- Keeps the outer race of a motor's rear bearing in its housing.
- Datum: rear face of the bearing's outer race; distances to the rear.
- Bearing: 25 x 37 x 7, sealed. Only the outer 1.9 mm of its radius is race; the seal inside that must stay free.
- Housing: recess 47.4 mm across, its floor 0.2 mm in front of the datum. It has three M2 threads on a 41 mm circle, every 120°.
- A brake is screwed flat over the recess, 2.1 mm behind the datum.
- A hub 27.5 mm across turns in the middle.
- The gear's wave generator pushes the shaft up to 300 N either way; to the rear, this part takes it.
- Needed: 120 a year, two in each robot.

Only 2.1 mm is free under the brake, which rules out a snap ring, whose groove needs a shoulder behind it. A flat ring 2 mm thick fits, with countersunk screws that stay below its face. I laser-cut it from stainless 304, countersink it in a jig and passivate it.

The 34 mm bore covers 1.5 mm of the outer race and stays off the seal. Outside it is 47 mm, 0.2 mm clear of the recess all round. The race stands 0.2 mm proud of the recess's floor, so the screws clamp the bearing before the ring can bottom.

The push of 300 N shares out to 100 N on each M2, or 48 MPa on its stress area of 2.07 mm². Three screws are enough.

CAD program (OpenSCAD, mm):

```openscad
// Large bearing retainer. z runs to the rear from the joint's output face; the brief's datum, the rear face of the outer race, lies at z = 116.9 (z_retainer).

$fn = 96;

SCREW = 2;
CLEARANCE = 2.4;
COUNTERSINK = 2.3;  // times the thread, for ISO 10642
STACK_BOLTS = [0, 120, 240];
RETAINER = 2;
RETAINER_CIRCLE = 4;
RETAINER_RIM = 10;
bearing = [25, 37, 7];  // bore, outer diameter, width
z_retainer = 116.9;
eps = 0.01;

// A countersunk hole that enters at z = 0 and runs down.
module countersunk_hole(size, d, depth) {
    head = COUNTERSINK * size;
    rotate_extrude()
        polygon([
            [0, eps],
            [0, -depth - eps],
            [d / 2, -depth - eps],
            [d / 2, -(head - d) / 2],
            [head / 2 + eps, eps]
        ]);
}

module retainer_holes() {
    for (a = STACK_BOLTS)
        rotate([0, 0, a])
            translate([(bearing[1] + RETAINER_CIRCLE) / 2, 0, z_retainer + RETAINER])
                countersunk_hole(SCREW, CLEARANCE, RETAINER);
}

module retainer_outline() {
    difference() {
        circle(d = bearing[1] + RETAINER_RIM);
        circle(r = bearing[1] / 2 - 1.5);
    }
}

difference() {
    translate([0, 0, z_retainer])
        linear_extrude(height = RETAINER)
            retainer_outline();
    retainer_holes();
}
```
